Two equal drives meet in this housing at a serving robot's wrist, one on an upright axis and one on a level axis 96 mm below the seam to the knuckle, which is 73 mm across. Each drive has a 62 mm flange, a 48.96 mm body reaching 40 mm behind the mounting face with its plugs, six M2.5 screws on 56 mm and a 2.5 mm pin.

The upright drive mounts from above, 30 mm below the seam, under a 62.96 mm seal carrier with six radial M3 screws 7 mm below the seam. The level one mounts from the front, 43.5 mm ahead of the upright axis; a sleeve of 62.44 mm bore slides 7 mm over the housing there. Behind, a 61.4 mm cap, 4 mm thick with a 47.4 mm spigot, ends 55 mm from the upright axis. A front cover of 67 mm bore needs two side screws. Three radial M2.5 screws, 3 mm behind the level drive's mounting face, hold the sleeve, and three M2.5 screws on 54 mm hold the cap. Two M3 screws, one from each side, hold cable anchors inside, and a button's lead needs a 6 mm hole low in the nose's side. A guest may press 100 N down, 200 mm ahead and 90 mm aside; 300 a year.

The housing is a hollow T, open above, in front and behind. Sand casting in A356 suits that at 300 a year, with one T-shaped core held at all three openings.

The upright barrel matches the knuckle at 73 mm and narrows to 68 mm at the level axis. A 63 mm room takes the upper drive's flange and its seal carrier, and a 49 mm bore centres the body.

The level drive is treated differently: its flange sits on the end of the nose, and its gear stays outside. The nose needs only the 49 mm bore and is 65.4 mm across. Its end is turned to 62.4 mm for 7 mm, where the sleeve is centred. The wall behind this seat is 10 mm thick, so the M2.5 threads can end blind.

The rear barrel is 71 mm across, with a 62 mm recess for the cap and a 48 mm mouth for its spigot. Two small pads on the nose carry the cover's screws. Walls are otherwise about 4 to 5 mm.

CAD program (FreeCAD, mm):

```python
"""Wrist housing. Origin on the upright axis at the seam to the knuckle, z up, front toward -x.
Axis 5 and drive 5 are the upright ones, axis 6 and drive 6 the level ones."""

import FreeCAD as App
import Part
from FreeCAD import Vector
from math import radians, tan

WRIST_DROP = 96
FLANGE_REACH = 86
GAP = 0.5
CAST_WALL = 4.5
STOCK = 1.5
PRINT_L = 18
KNUCKLE_D = 73
SEAM_SCREW_Z = 7
WRIST_D, WRIST_WAIST_D, WRIST_TAIL, WRIST_NOSE = 71, 68, 55, 78
NOSE_D, TAIL_CAP_D, TAIL_CAP_T, TAIL_MOUTH_D, TAIL_PCD = 65.4, 62, 4, 48, 54
COVER_SCREW, ANCHOR_SCREW = (-8, 20), (5, 5)  # along axis 6, degrees below it
COVER_PAD_D = 7
BUTTON_TURN = 226
BUTTON_WAY = -6
BUTTON_WAY_D = 6
NOSE_SPIGOT_D = 62.4
NOSE_SPIGOT_L = 7
NOSE_SCREW_BACK = 3
CAST_PLAY = 0.8
TOOL_T = 12
PLATE_T = 2.5


class WRIST:  # axes 5 and 6
    screw, bolts, dowel, seat_dowel = 2.5, 6, 2.5, 6
    gear_d, gear_pcd, gear_h = 62, 56, 17
    flange_t, housing_d = 4, 49
    web_t, rim_l, seat_t = 7, 3.5, 7
    carrier_bolts = 6
    seat = -PLATE_T - flange_t
    face = gear_h + web_t
    mouth = face - 1
    rim_z = gear_h - rim_l
    step = 360 / bolts
    room = gear_d + 1


WRIST_MOUTH = WRIST.mouth
CARRIER_SCREW_UP = WRIST.face - GAP - SEAM_SCREW_Z - WRIST.rim_z
YAW_GEAR, ROLL_GEAR = GAP - WRIST.face, TOOL_T + WRIST.face - FLANGE_REACH
METRIC = {2.5: (0.45, 2.9), 3: (0.5, 3.4)}  # pitch, clearance hole
DRILL_POINT = 118

X, Y, Z = Vector(1, 0, 0), Vector(0, 1, 0), Vector(0, 0, 1)


def pos(x, y, z):
    return App.Placement(Vector(x, y, z), App.Rotation())


def rot(axis, angle):
    return App.Placement(Vector(0, 0, 0), App.Rotation(axis, angle))


def placed(frame, shape):
    return shape.transformed(frame.toMatrix())


def unified(shape):
    """The shape with faces on the same surface joined."""
    tool = Part.ShapeUpgrade.UnifySameDomain(shape)
    tool.build()
    return tool.shape()


def turned(corners):
    """A turned body from the corners (r, z) of its half section."""
    points = [Vector(r, 0, z) for r, z in corners]
    face = Part.Face(Part.makePolygon(points + points[:1]))
    return face.revolve(Vector(0, 0, 0), Z, 360)


def rod(d, z0, z1):
    return Part.makeCylinder(d / 2, z1 - z0, Vector(0, 0, z0))


def blended(first, second, radius):
    """Two bodies as one, with a blend where they meet."""
    both = first.fuse(second)
    seam = [e for e in both.Edges if not isinstance(e.Curve, (Part.Line, Part.Circle))]
    return both.makeFillet(radius, seam)


FLIP = rot(X, 180)
HALF_TURN = rot(Z, 180)


def circle_of(pcd, z, count, start=0.0):
    """Places on a bolt circle. Like all places of holes and screws, their z points out of the work."""
    return [rot(Z, start + 360 * k / count) * pos(pcd / 2, 0, z) for k in range(count)]


def under(places):
    return [place * FLIP for place in places]


def radial(d, z, count, start=0.0):
    return [place * rot(Y, 90) for place in circle_of(d, z, count, start)]


def moved(frame, places):
    return [frame * place for place in places]


def holes(places, d, depth, tap=0, thread=0):
    """The tools for a pattern of holes. depth: of the full diameter."""
    r, top = d / 2, 0.5
    side = [(r, -depth), (0, -depth - r / tan(radians(DRILL_POINT / 2)))]
    if tap:
        side = [(tap / 2, top), (tap / 2, -thread), (r, -thread)] + side
    else:
        side = [(r, top)] + side
    tool = turned([(0, top)] + side)
    return [placed(place, tool) for place in places]


def tapped(places, m, thread, runout=3):
    """runout: how many pitches the drill goes past the thread."""
    return holes(places, m - METRIC[m][0], thread + runout * METRIC[m][0], tap=m, thread=thread)


def tapped_through(places, m, wall):
    return tapped(places, m, wall + 2 * METRIC[m][0])


def clear(places, m, wall):
    return holes(places, METRIC[m][1], wall + 0.5)


def reamed(places, d, depth):
    return holes(places, d, depth)


def mount_places(j, z):
    return circle_of(j.gear_pcd, z, j.bolts)


def dowel_place(j, z):
    return circle_of(j.gear_pcd, z, 1, 1.5 * j.step)


def seat_holes(j, frame, blind=False):
    places = moved(frame, mount_places(j, j.seat))
    screws = tapped(places, j.screw, j.seat_t - 0.5) if blind else tapped_through(places, j.screw, j.seat_t)
    return screws + reamed(moved(frame, dowel_place(j, j.seat)), j.dowel, j.seat_dowel / 2 + 1)


def seat_bore(j, behind=0):
    """The bore that centres the motor housing, up to the seat."""
    bore, end = j.housing_d / 2, j.seat - j.seat_t - behind - 0.5
    return [(0, end), (bore, end), (bore, j.seat - 0.5), (bore + 0.5, j.seat)]


def seat_room(j, mouth):
    """What is machined out for a drive: the gear's room down to the seat, the bore that centres the motor housing."""
    gear = j.room / 2
    return seat_bore(j) + [(gear, j.seat), (gear, mouth - 0.5), (gear + 0.5, mouth), (0, mouth)]


def seat_core(j, mouth):
    """The same as cast, out to the end of its core print."""
    gear, bore = j.room / 2 - STOCK, j.housing_d / 2 - STOCK
    return [(0, mouth + PRINT_L + 1), (gear - 1, mouth + PRINT_L), (gear, mouth), (gear, j.seat + STOCK + 2),
            (gear - 2, j.seat + STOCK), (bore, j.seat + STOCK), (bore, j.seat - j.seat_t)]


def carrier_screws(j, d):
    return radial(d, j.rim_z + CARRIER_SCREW_UP, j.carrier_bolts)


YAW_SEAT = pos(0, 0, YAW_GEAR)
YAW_DRIVE = YAW_SEAT * HALF_TURN  # its bus plugs lie toward the tail
YAW_CARRIER = YAW_SEAT * rot(Z, WRIST.step / 2)
ROLL_AXIS = pos(0, 0, -WRIST_DROP) * rot(Y, -90)
ROLL_OUTPUT = ROLL_AXIS * pos(0, 0, -ROLL_GEAR)
ROLL_DRIVE = ROLL_OUTPUT * rot(Z, WRIST.step)
NOSE_END, NOSE_SEAT_MORE = WRIST.seat - ROLL_GEAR, 3
TAIL_SEAT, COVER_BORE = TAIL_CAP_T - WRIST_TAIL, NOSE_D + 2 * CAST_PLAY


def on_barrel(x, turn, d=WRIST_D):
    """A place on the barrel of axis 6; turn counts from +y toward +z."""
    return pos(x, 0, -WRIST_DROP) * rot(X, turn - 90) * pos(0, 0, d / 2)


def both_sides(x, below, d=WRIST_D):
    return [on_barrel(x, 180 + below, d), on_barrel(x, -below, d)]


def wrist_upright():
    return placed(HALF_TURN, turned([(0, -GAP), (KNUCKLE_D / 2, -GAP), (KNUCKLE_D / 2, -30),
                                     (WRIST_WAIST_D / 2, -WRIST_DROP), (0, -WRIST_DROP)]))


def wrist_nose():
    """With the two pads on which the cover is screwed."""
    frame = ROLL_AXIS * HALF_TURN
    inside = placed(frame, rod(COVER_BORE, -1, NOSE_END))
    cone = Part.makeCone(COVER_PAD_D / 2 + 2, COVER_PAD_D / 2 - 2, 4, Vector(0, 0, -2))
    pads = [placed(place, cone).common(inside) for place in both_sides(*COVER_SCREW, COVER_BORE)]
    return placed(frame, rod(NOSE_D, -1, NOSE_END)).fuse(pads)


def wrist_skin():
    barrel = rod(WRIST_D, -WRIST_TAIL, WRIST_NOSE)
    barrel = barrel.makeFillet(4.5, [e for e in barrel.Edges if abs(e.CenterOfMass.z + WRIST_TAIL) < 0.01])
    barrel = placed(ROLL_AXIS * HALF_TURN, barrel)
    upright = wrist_upright()
    tail = blended(upright, barrel, 6).common(Part.makeBox(2 * WRIST_TAIL, 100, 2 * WRIST_DROP, Vector(0, -50, -2 * WRIST_DROP)))
    front = upright.common(Part.makeBox(50, 100, 2 * WRIST_DROP, Vector(-50, -50, -2 * WRIST_DROP)))
    return unified(unified(tail.fuse(front)).fuse(wrist_nose()))


def wrist_core():
    under_seat, r, nose = WRIST.seat - WRIST.seat_t, KNUCKLE_D / 2 - CAST_WALL, NOSE_D / 2 - CAST_WALL + 0.5
    barrel, bore, mouth = WRIST_D / 2 - CAST_WALL + 0.5, WRIST.housing_d / 2 - STOCK, TAIL_MOUTH_D / 2 - STOCK
    inner = NOSE_END - WRIST.seat_t - NOSE_SEAT_MORE
    yaw = turned(seat_core(WRIST, WRIST_MOUTH) + [
        (r - 1.5, under_seat), (r, under_seat - 1.5), (r - 1, -45),
        (nose - 1, -WRIST_DROP - YAW_GEAR), (0, -WRIST_DROP - YAW_GEAR)])
    roll = turned([
        (0, NOSE_END + PRINT_L + 1), (bore, NOSE_END + PRINT_L), (bore, inner), (nose - 1.5, inner), (nose, inner - 1.5),
        (nose, -10), (barrel, -16), (barrel, TAIL_SEAT + 6.5), (barrel - 1.5, TAIL_SEAT + 5), (mouth, TAIL_SEAT + 5),
        (mouth, -WRIST_TAIL - PRINT_L), (0, -WRIST_TAIL - PRINT_L - 1)])
    return [placed(YAW_DRIVE, yaw), placed(ROLL_AXIS * HALF_TURN, roll)]


def tail_screws(z):
    return moved(ROLL_AXIS, under(circle_of(TAIL_PCD, z, 3)))


def yaw_carrier_screws():
    return moved(YAW_CARRIER, carrier_screws(WRIST, KNUCKLE_D))


def nose_screws(d):
    """Between drive 6's mounting screws, under the wrist cover."""
    return radial(d, WRIST.seat - NOSE_SCREW_BACK, 3, -WRIST.step / 2)


def wrist_holes():
    wall = CAST_WALL - 0.5
    tools = seat_holes(WRIST, YAW_DRIVE)
    tools += seat_holes(WRIST, ROLL_DRIVE, blind=True)
    tools += tapped_through(tail_screws(TAIL_SEAT), 2.5, 5)
    tools += clear(yaw_carrier_screws(), 3, (KNUCKLE_D - WRIST.room) / 2)
    tools += tapped_through(both_sides(*COVER_SCREW, COVER_BORE), 3, wall + CAST_PLAY)
    tools += clear(both_sides(*ANCHOR_SCREW), 3, wall + 3)
    tools += holes([on_barrel(BUTTON_WAY, BUTTON_TURN, NOSE_D)], BUTTON_WAY_D, wall + 0.5)
    tools += tapped_through(moved(ROLL_OUTPUT, nose_screws(NOSE_SPIGOT_D)), 2.5, (NOSE_SPIGOT_D - WRIST.housing_d) / 2)
    return tools


mouth, spigot_r, outside, shoulder_z = TAIL_MOUTH_D / 2, NOSE_SPIGOT_D / 2, WRIST_D / 2, WRIST.seat - NOSE_SPIGOT_L
bodies = [placed(ROLL_OUTPUT, turned([(spigot_r, shoulder_z), (outside, shoulder_z), (outside, WRIST.seat),
                                      (spigot_r - 0.3, WRIST.seat), (spigot_r, WRIST.seat - 0.3)]))]  # the spigot that centres the sleeve
bodies += wrist_core()
bodies += [
    placed(YAW_SEAT, turned(seat_room(WRIST, WRIST_MOUTH))),
    placed(ROLL_DRIVE, turned(seat_bore(WRIST, NOSE_SEAT_MORE) + [(WRIST.gear_d / 2, WRIST.seat), (0, WRIST.seat + 1)])),
    placed(ROLL_AXIS, rod(TAIL_CAP_D, -WRIST_TAIL - 1, TAIL_SEAT)),
    placed(ROLL_AXIS, turned([(0, TAIL_SEAT), (mouth + 0.5, TAIL_SEAT), (mouth, TAIL_SEAT + 0.5),
                              (mouth, TAIL_SEAT + 5.5), (0, TAIL_SEAT + 5.5)])),
]

part = wrist_skin()
for body in bodies:
    part = part.cut(body)
part = part.cut(wrist_holes())

result = unified(part)
Part.show(result)
```
